A laser cabinet can also feed a hand torch, whose lead leaves through the side panel. The panel has an open notch there, which must become a neat framed outlet with a removable cover. Positions are (rearward, upward) from the middle of the notch's lower edge.

- The notch is 120 mm wide and open at the top. The panel is 1.5 mm steel sheet.
- A deck's underside lies 63 mm above the notch's lower edge, inside the panel.
- The cover is 98 x 44 mm, centred at (5, 41). It lies flush in the notch and is held by M3 screws 40 mm to each side of its centre.
- The lead's end needs an opening of 50 x 25 mm.
- The cover is taken off from outside, with no access behind it.
- 300 are needed a year.

The frame is a flat plate welded behind the notch. It laps the panel by 12 mm at both sides and below, which gives room for the weld, and ends just under the deck. That makes it 144 x 75 mm.

I use 1.5 mm DC01, like the panel, so both sheets heat alike in welding. The cover then lies on the plate inside the notch and finishes flush.

The mouth is 56 x 28 mm with 5 mm corner radii. Radii of 10 mm would cut 1 mm into each corner of the 50 x 25 mm opening that the lead's end needs, so a square-cornered end would not pass. Radii of 5 mm clear those corners by about 1 mm. The cover laps it by 21 mm at the sides and 8 mm above and below.

M3 threads cut in 1.5 mm sheet would soon strip. Two 4.2 mm holes take pressed-in nuts instead, and these need no hand behind. The plate is cut by laser and powder coated after welding, with the threads masked.

The part in build123d (millimetres):

```python
"""Outlet plate. x runs rearward, y upward and z outward; the middle of the notch's lower edge is at (350, 865)."""

import math
from build123d import *

def grid(us, vs):
    return [(u, v) for u in us for v in vs]


def oblong(u0, u1, v0, v1, r=0):
    return [(u0, v0, r), (u1, v0, r), (u1, v1, r), (u0, v1, r)]


def centred(w, h, r=0, at=(0, 0)):
    return oblong(at[0] - w / 2, at[0] + w / 2, at[1] - h / 2, at[1] + h / 2, r)


def shifted(points, at, flip=1):
    return [(at[0] + flip * p[0], at[1] + p[1], *p[2:]) for p in points]


SKIN = 1.5
DECK_T = 2
BODY_TOP = 930
SMALL_CLINCH_HOLE = 4.2
OUTLET_Y, OUTLET_UNDER, OUTLET_LAP = (290, 410), BODY_TOP - 65, 12
OUTLET_AT = (355, BODY_TOP - 24)
OUTLET_MOUTH = (56, 28)
OUTLET_SCREWS = grid((-40, 40), (0,))


def point(axis, at, level):
    """The point at level along the axis; at gives its other two coordinates in the order x, y, z."""
    k = "XYZ".index(axis[-1])
    return Vector(*at[:k], level, *at[k:2])


def outward(side):
    return point(side, (0, 0), -1 if side[0] == "-" else 1)


def facing(side, level, at=(0, 0)):
    """A place whose z looks toward that side."""
    return Location(Plane(point(side, at, level), x_dir=(0, 1, 0) if side[-1] == "X" else (1, 0, 0), z_dir=outward(side)))


def outline(corners, place, inset=0):
    """A face bounded by lines and corner arcs, moved inward by inset; place puts (u, v) into space."""
    points = [Vector(c[0], c[1]) for c in corners]
    sense = math.copysign(1, sum(a.cross(b).Z for a, b in zip(points, points[1:] + points[:1])))
    bends = []
    for k, p in enumerate(points):
        come, go = (p - points[k - 1]).normalized(), (points[(k + 1) % len(points)] - p).normalized()
        turn = math.atan2(come.cross(go).Z, come.dot(go))
        p += Vector(0, 0, sense).cross(come + go) * (inset / (1 + come.dot(go)))
        r = corners[k][2] if len(corners[k]) > 2 else 0
        if r:
            r = max(r - math.copysign(1, turn * sense) * inset, r / 4)
            leg = r * math.tan(abs(turn) / 2)
            bends.append([p - come * leg, p + (go - come).normalized() * (math.hypot(r, leg) - r), p + go * leg])
        else:
            bends.append([p])
    bends = [[place((p.X, p.Y)) for p in bend] for bend in bends]
    edges = []
    for bend, after in zip(bends, bends[1:] + bends[:1]):
        if len(bend) > 1:
            edges.append(Edge.make_three_point_arc(*bend))
        if (after[0] - bend[-1]).length > 1e-6:
            edges.append(Edge.make_line(bend[-1], after[0]))
    return Face(Wire(edges))


def sketch(axis, level, corners, inset=0):
    return outline(corners, lambda p: point(axis, p, level), inset)


def prism(axis, start, end, corners, mode=Mode.ADD, inset=0):
    """Extrudes an outline along the axis."""
    return extrude(sketch(axis, min(start, end), corners, inset), abs(end - start), dir=outward(axis[-1]), mode=mode)


def rod(axis, d, start, end, points=((0, 0),), mode=Mode.ADD):
    """Cylinders along the axis."""
    discs = [Face(Wire.make_circle(d / 2, Plane(facing(axis[-1], min(start, end), p)))) for p in points]
    return extrude(discs, abs(end - start), dir=outward(axis[-1]), mode=mode)


def bore(axis, d, start, end, points=((0, 0),)):
    return rod(axis, d, start, end, points, Mode.SUBTRACT)


with BuildPart() as plate:
    prism("Z", 0, SKIN, oblong(OUTLET_Y[0] - OUTLET_LAP, OUTLET_Y[1] + OUTLET_LAP, OUTLET_UNDER - OUTLET_LAP, BODY_TOP - DECK_T, 2))
    prism("Z", 0, SKIN, centred(*OUTLET_MOUTH, 5, OUTLET_AT), Mode.SUBTRACT)  # its corners let the lead's square end pass
    bore("Z", SMALL_CLINCH_HOLE, 0, SKIN, shifted(OUTLET_SCREWS, OUTLET_AT))

result = plate.part
```
